- Small hand lever for locking a vise's swivel, one on each of two screws: 20,000 a year.
- It slides through a 6.8 mm cross hole in a 13.5 mm round screw head. The hole's mouths are opened to 8.5 mm.
- It must stay captive, yet be fitted after the screw is in place.
- The hole's axis is 12 mm above the screw's seat.
- The vise's wall stands 12.5 mm inboard of the screw's axis. From 25 mm ahead of the axis a bead comes within 5.5 mm of the axis line, and from 14 mm behind it a rib comes within 8.5 mm. With the lever slid outward, it must still swing half a turn, which frees the lock.
- Lever arm wanted: at least 35 mm.
- Hand pull: up to 250 N at the end, with no lasting bend.
- Zinc or similar protection is expected on parts that hands touch.

The hole allows a 6.35 mm rod (1/4 in), and a full pull works it hard. 250 N, 31 mm out from the head, bends it with 7.8 N m, about 310 MPa. Mild steel would stay bent, so I use cold-drawn C45.

A length of 50 mm lets the rod slide 15 mm either way. Its outer end then stands 40 mm from the screw's axis, and a hand pulls at about 38 mm. Only 10 mm is left on the inner side, so the lever swings just over half a turn before it meets the body. It is then slid across for the next half.

The ends are pinched flat over 3.5 mm, to 4.2 mm thick, and spread to 8 mm wide. That is wider than the 6.8 mm hole, so the rod cannot leave. Pinching needs no extra parts and is done once the rod is through the screw. Before that it is simply cut, tumbled and zinc plated.

CAD program (FreeCAD, mm):

```python
"""Lock handle. A rod whose ends spread where they are pinched flat."""

import FreeCAD as App
import Part
from FreeCAD import Vector

IN = 25.4
CRISP_R = 1
TOMMY_D = IN / 4
TOMMY_L = 50
PINCH_L, PINCH_W, PINCH_T, PINCH_RAMP = 3.5, 8, 4.2, 1

end, flat = TOMMY_L / 2, TOMMY_L / 2 - PINCH_L
neck = (TOMMY_D / 2, flat - PINCH_RAMP)

ORIGIN = Vector(0, 0, 0)
X, Z = Vector(1, 0, 0), Vector(0, 0, 1)


def profile(points, y=0):
    """Face through (x, z) points, square to the Y axis."""
    corners = [Vector(x, y, z) for x, z in points]
    return Part.Face(Part.makePolygon(corners + corners[:1]))


pinch = profile(
    [(PINCH_T / 2, flat), (PINCH_W, flat - 2 * PINCH_T), (PINCH_W, end), (PINCH_T / 2, end)],
    y=-PINCH_W,
).extrude(Vector(0, 2 * PINCH_W, 0))

half = profile(
    [(0, 0), (TOMMY_D / 2, 0), neck, (PINCH_W / 2, flat), (PINCH_W / 2, end), (0, end)]
).revolve(ORIGIN, Z, 360)
half = half.cut(pinch).cut(pinch.mirror(ORIGIN, X))

top = max(half.Faces, key=lambda face: face.CenterOfMass.z)
half = half.makeFillet(CRISP_R / 2, top.Edges)

handle = half.fuse(half.mirror(ORIGIN, Z))

result = handle
Part.show(result)
```
